- Keeps dust and splashes (IP54) out of a robot joint, under its end cap.
- Housing: a recess Ø87 and 2.5 deep round a Ø82 opening. Four screw bosses of 3 mm radius stand in the opening, centred on Ø82 at 45, 135, 225 and 315°.
- Cap: its brim is Ø86.6, and its underside stops 1.3 mm above the recess's floor. At 0, 90, 180 and 270° the brim has flats 42.8 mm from the axis, one of which may carry a rough moulding gate.
- Sleeves of Ø3.5 stand on the bosses' centres, and the seal has to pass inside them.
- The cap is opened for service and may go back at any quarter turn.
- 4,500 a year, plus spares.

I cut a flat ring from 2 mm closed-cell foam. Squeezed to 1.3 mm it loses a third of its height, so it follows a painted or slightly uneven seat at little force. A steel-rule die cuts the whole outline in one stroke.

The outside is Ø86.6, like the brim, which gives a seat 2.3 mm wide. The inside goes in to Ø72, well past the housing's edge, because the ring must run round the inner side of the sleeves, on the bosses. Four open slots 3.7 mm wide clear the sleeves.

Four flats stand 0.4 mm further in than the cap's, so that a gate stub cannot catch the foam. They cost width: the seat is only 1.4 mm there. Round the sleeves it is 1.15 mm, its weakest place. With four of everything, it fits at each quarter turn.

CAD program (build123d, mm):

```python
"""Large gasket."""

import math
from dataclasses import dataclass
from build123d import *

HEAD = {2.5: 4.5, 3: 5.5, 4: 7, 5: 8.5}  # ISO 4762
SINK = {2.5: 5.4, 3: 6, 4: 7.5}  # counterbores
SEAM = 0.5  # running gap between two links
WEB = 7
RETAINER_T = 4
ROLLER_W = 10
CLAMP_T = 2
CLAMP_STEP = 3  # the inner clamp's boss in the bearing's bore
SHIM_T, NIP = 0.2, 0.08
PLATE_T = 3
CUP_FLOOR = 4
SEAL_RIB, SEAL_SINK = 1, 0.2  # the shaft seal stops on a rib before the front ball bearing, so far below the plate's face
CAM_HUB = 5
CLAMP_PLAY = 0.3
TUBE_BEARING_W, TUBE_BEARING_DROP, RING_LIP = 4, 0.7, 0.6  # the drop is below the board
HOLDER_WALL = 2
MOUNT_FLAT = 0.5
CAP_SCREWS, CAP_START = 4, 45
GASKET_T = 2
GATE_SINK, GATE_ROOM = 0.5, 0.4  # flats on the cap's brim, on one of which the gate is trimmed, and how far the gasket stands back from them
SLEEVE_D = 3.5
BEND = 7.5
LEAN = 0.7


@dataclass(frozen=True)
class JointSize:
    """Diameters and lengths of one joint. Names in _z are measured from its output seam toward its cap."""
    name: str
    od: float
    front: float  # crossing of the axes to the output seam
    back: float  # ... to the cap
    port: float  # ... to the side port's face
    bore: float
    port_bore: float
    port_pcd: float
    port_m: float
    port_room: float
    flange_t: float
    roller_id: float  # crossed roller bearing
    roller_od: float
    gear: int  # frame size of the strain wave set
    spline_od: float  # rigid ring, bearing plate and stator alike
    spline_w: float
    spline_pcd: float
    spline_screws: int
    spline_sink: float  # of their heads in the bearing plate
    cup_l: float
    boss_d: float
    boss_t: float
    boss_bore: float
    boss_pcd: float
    boss_screws: int
    boss_m: float
    cup_room: float
    carrier_od: float
    carrier_pcd: float
    carrier_screw: float
    motor_screw: float
    journal: float
    ball_od: float
    ball_w: float
    clip_t: float  # snap ring, type SB
    clip_groove: float
    clip_land: float
    spring_free: float  # free height of the wave spring: 50 N on the motor's bearings when squeezed to 1.6
    seal_od: float
    seal_w: float
    hub_d: float
    shaft_bore: float
    tube_od: float
    tube_id: float
    tube_bearing_od: float
    v_ring: float  # its section
    stack_z: float
    stack: float
    winding: float
    rim: float
    air_d: float
    rotor_bore: float
    overhang: float  # of the rotor, before the stack
    brake_od: float
    brake_l: float
    rise: float  # radius at which the leads climb past the board
    coil_entry: float  # radius by which the harness turns into its slack coil

    length = property(lambda j: j.front + j.back)
    flange_od = property(lambda j: j.od - 8)
    skirt = property(lambda j: j.flange_od + 1)
    cap_pcd = property(lambda j: j.od - 8)
    recess_d = property(lambda j: j.od - 3)
    brim_r = property(lambda j: j.recess_d / 2 - 0.2)
    gate_r = property(lambda j: j.brim_r - GATE_SINK)
    gasket_id = property(lambda j: j.cap_pcd - 10)
    land_d = property(lambda j: j.roller_id + 5)  # under the output seal's lip
    retainer_id = property(lambda j: j.roller_od - 10)
    neck_d = property(lambda j: j.journal - 1)  # motor shaft under cam and brake disc
    anvil_way = property(lambda j: j.seal_od - 2 * SEAL_RIB)  # through the bearing plate, to the front ball bearing's inner ring
    flats = property(lambda j: j.neck_d - 1.5)
    tip_d = property(lambda j: j.neck_d - 2)
    boss_screw = property(lambda j: 4 * j.boss_m)
    boss_hole = property(lambda j: j.boss_m + CLAMP_PLAY)
    brake_pcd = property(lambda j: j.brake_od - 6)
    board_od = property(lambda j: math.floor(j.carrier_od))
    pillar_pcd = property(lambda j: j.board_od - 7)
    pillar = property(lambda j: j.brake_l + 5)
    lead_r = property(lambda j: j.brake_od / 2 + 1)
    notch_r = property(lambda j: j.cap_pcd / 2 + 1.5)
    head_pocket = property(lambda j: HEAD[j.port_m] + 0.4)
    head_way = property(lambda j: SINK[j.port_m] + 1)
    grommet_d = property(lambda j: j.tube_id + 6)
    coil_r = property(lambda j: math.hypot(BEND - LEAN, j.coil_entry) + j.coil_entry)
    mount_r = property(lambda j: j.carrier_od / 2 - MOUNT_FLAT)
    mount_z = property(lambda j: j.front - round(j.coil_r))
    tube_bearing_id = property(lambda j: j.tube_od + 1)
    holder_r = property(lambda j: j.tube_bearing_od / 2 + HOLDER_WALL)
    board_hole = property(lambda j: j.tube_bearing_od + 2.4)
    inner_track = property(lambda j: j.tube_bearing_od / 2 + 4.5)
    outer_track = property(lambda j: j.inner_track + 6)
    retainer_z = property(lambda j: j.flange_t + SEAM)
    roller_z = property(lambda j: j.retainer_z + RETAINER_T)
    carrier_z = property(lambda j: j.roller_z + WEB)
    clamp_z = property(lambda j: j.roller_z + ROLLER_W + SHIM_T - NIP)
    shim_z = property(lambda j: j.roller_z + ROLLER_W - NIP / 2)
    hub_z = property(lambda j: j.clamp_z - CLAMP_STEP)
    boss_z = property(lambda j: j.clamp_z + CLAMP_T)
    washer_z = property(lambda j: j.boss_z + j.boss_t)
    pocket_z = property(lambda j: j.retainer_z + SEAM + j.carrier_screw)
    spline_z = property(lambda j: j.boss_z + j.cup_l)
    shaft_z = property(lambda j: j.spline_z - CAM_HUB)
    plate_z = property(lambda j: j.spline_z + j.spline_w)
    cup_z = property(lambda j: j.plate_z + PLATE_T / 2)
    seal_z = property(lambda j: j.plate_z + SEAL_SINK + j.seal_w)
    ball_z = property(lambda j: j.seal_z + SEAL_RIB)
    clip_z = property(lambda j: j.ball_z + j.ball_w)
    plate_top_z = property(lambda j: j.clip_z + j.clip_t + j.clip_land)
    rear_z = property(lambda j: j.stack_z + j.stack + j.winding + 1)
    brake_z = property(lambda j: j.rear_z + CUP_FLOOR)
    disc_z = property(lambda j: j.brake_z + j.brake_l - 3.4)
    encoder_z = property(lambda j: j.brake_z + j.brake_l - 1)
    board_z = property(lambda j: j.brake_z + j.pillar)
    tube_bearing_z = property(lambda j: j.board_z - TUBE_BEARING_DROP)
    tube_end_z = property(lambda j: j.tube_bearing_z + TUBE_BEARING_W - RING_LIP)


LARGE = JointSize(
    "Large", od=90, front=60, back=51, port=53,
    bore=82, port_bore=64, port_pcd=75.5, port_m=4, port_room=80, flange_t=7, roller_id=40, roller_od=65,
    gear=20, spline_od=70, spline_w=7.5, spline_pcd=62, spline_screws=12, spline_sink=1.5, cup_l=21.3,
    boss_d=32, boss_t=4, boss_bore=16, boss_pcd=24, boss_screws=8, boss_m=5, v_ring=3,
    cup_room=53, carrier_od=81.7, carrier_pcd=75.5, carrier_screw=30, motor_screw=40,
    journal=20, ball_od=32, ball_w=7, seal_od=28, seal_w=4, hub_d=37, shaft_bore=15, tube_od=14, tube_id=12, tube_bearing_od=21,
    clip_t=1.2, clip_groove=32.8, clip_land=2, spring_free=3, coil_entry=11,
    stack_z=63, stack=13, winding=5, rim=2, air_d=51, rotor_bore=40, overhang=2, brake_od=62, brake_l=13, rise=36)


def brim_notches(j, room=0):
    """For the sleeves, with a gate flat between each two, so that cap and gasket fit at every quarter turn."""
    with BuildSketch() as notches:
        with PolarLocations(j.cap_pcd / 2 + 2, CAP_SCREWS, CAP_START):
            SlotCenterToCenter(4, SLEEVE_D + 0.2)
        with PolarLocations(j.gate_r - room, CAP_SCREWS):
            Rectangle(4, j.brim_r / 2, align=(Align.MIN, Align.CENTER))
    return notches.sketch


j = LARGE

notches = brim_notches(j, GATE_ROOM)
with BuildPart() as gasket:
    with BuildSketch():
        Circle(j.brim_r)
        Circle(j.gasket_id / 2, mode=Mode.SUBTRACT)
        add(notches, mode=Mode.SUBTRACT)
    extrude(amount=GASKET_T)

result = gasket.part
```
